Hoses cross the PP floor of a spill tub in a wet-process machine. They must stay in their lanes and off the floor, and a fitter must be able to lay them in from above. Three identical supports stand 210 mm apart along the run; design one. We need 60 a year.

Measured across the run from the first lane, with all centres 12 above the floor:
- at 0: a bundle of four 4 mm air hoses, about 10 across
- at 33: a nitrogen tube, 6.35
- at 47: an air hose, 6.35

Drain grooves in the floor pass 34 before the first lane and 67 beyond it on the last lane's side, measured from that last lane; keep clear of them. The floor is 12.7 thick and may be grooved up to 2 deep. Spilt developer and water will stand round the part.

A small upright plate with slots open at the top lets the hoses drop in without threading. I rout it from 9.5 mm PP offcuts: the material welds to the floor and doesn't mind standing in a spill.

Each slot is as wide as its hose or bundle, 10 or 6.35, and ends in a half round centred 12 above the floor, so every hose beds at the asked height. The plate rises to 20, which puts its top 8 mm above the hose centres; the hoses lie fully inside and don't jump out.

Between the two close lanes 7.65 mm of plate remain, a tooth stout enough to be knocked. The plate runs from 20 before the first lane to 12 past the last, 79 in all, and stays clear of both grooves. Another 2 mm at its foot sit in a groove in the floor, which places the comb for welding.

CAD program (build123d, mm):

```python
"""Tube comb, drawn lying flat: x runs across the hoses, with the first lane at 395; y is the height above the tub's floor, z the thickness."""

from build123d import *

BASE = 62
WALL = 12.7  # 1/2 inch PP sheet
THIN_WALL = 9.5  # 3/8 inch PP sheet
DADO = 2
TUBE = 25
TUB = BASE + TUBE + WALL  # top of the spill tub's floor
COMB_Z = TUB + 12
COMB_LANES = ((395, 10), (428, 6.35), (442, 6.35))  # place across the run and width: the bundle of four air hoses, nitrogen, air
COMB_Y = (COMB_LANES[0][0] - 20, COMB_LANES[-1][0] + 12)


def mid(limits):
    return sum(limits) / 2


def size(limits):
    return limits[1] - limits[0]


CUT = Mode.SUBTRACT


def span(us, vs, radius=0, mode=Mode.ADD):
    """A rectangle between limits, in the open sketch."""
    with Locations((mid(us), mid(vs))):
        if radius:
            RectangleRounded(abs(size(us)), abs(size(vs)), radius, mode=mode)
        else:
            Rectangle(abs(size(us)), abs(size(vs)), mode=mode)


rise = COMB_Z - TUB
with BuildPart() as comb:
    with BuildSketch():
        span(COMB_Y, (-DADO, rise + 8))
        for y, tube in COMB_LANES:
            with Locations((y, 2 * rise)):
                SlotCenterToCenter(2 * rise, tube, 90, mode=CUT)
    extrude(amount=THIN_WALL)

result = comb.part
```
